- Job: the only contact between a 27 kg spraying drone and the ground, one at each end of two skids.
- Skid: aluminium tube, 18 mm outside, lying level. Datum is its cut end.
- Clamps further along the skid reach 12 mm from its axis and must not touch the floor.
- Load on each foot: 200 N downward, in a 3 g landing on all four.
- It must stay on when the skid is dragged over grass or a van floor, and come off by hand force for replacement.
- Stones, mud, sun, pesticide.
- Number: 12,000 a year.

Rubber gives grip and a little cushioning, and it can hold itself on the tube by stretch, with no screw to lose. EPDM stands sun and water. The sleeve is moulded over a core pin.

The bore is 17.3 mm on an 18 mm tube, a stretch of 4%, over about 65 mm of length. The last millimetre flares to 19.2 mm so that the tube finds its way in. A closed end 4 mm thick covers the sawn edge.

The outside is 28 mm, so the axis stands 14 mm above the floor and the clamps stay 2 mm clear. About 5 mm of rubber lies under the tube. How much of the 2 mm a hard landing uses up is to be tested. The inner end tapers to 22 mm over 10 mm, so it rides over grass and edges instead of being peeled back.

The model, in CadQuery:

```python
"""Skid foot."""

import cadquery as cq

SKID_D = 18
FOOT_D = 28
FOOT_L = 70


def turned(profile):
    """A profile of (radius, height) revolved about the Z axis."""
    return cq.Workplane("XZ").polyline(profile).close().revolve(360, (0, 0, 0), (0, 1, 0))


foot = (
    turned([(0, 4), (FOOT_D / 2, 4), (FOOT_D / 2, 14 - FOOT_L), (SKID_D / 2 + 2, 4 - FOOT_L), (0, 4 - FOOT_L)])
    .faces(">Z")
    .edges()
    .fillet(4)
)
foot = foot.cut(
    turned([(0, 0), (SKID_D / 2 - 0.35, 0), (SKID_D / 2 - 0.35, 5 - FOOT_L), (SKID_D / 2 + 0.6, 4 - FOOT_L), (0, 4 - FOOT_L)])
)

result = foot
```
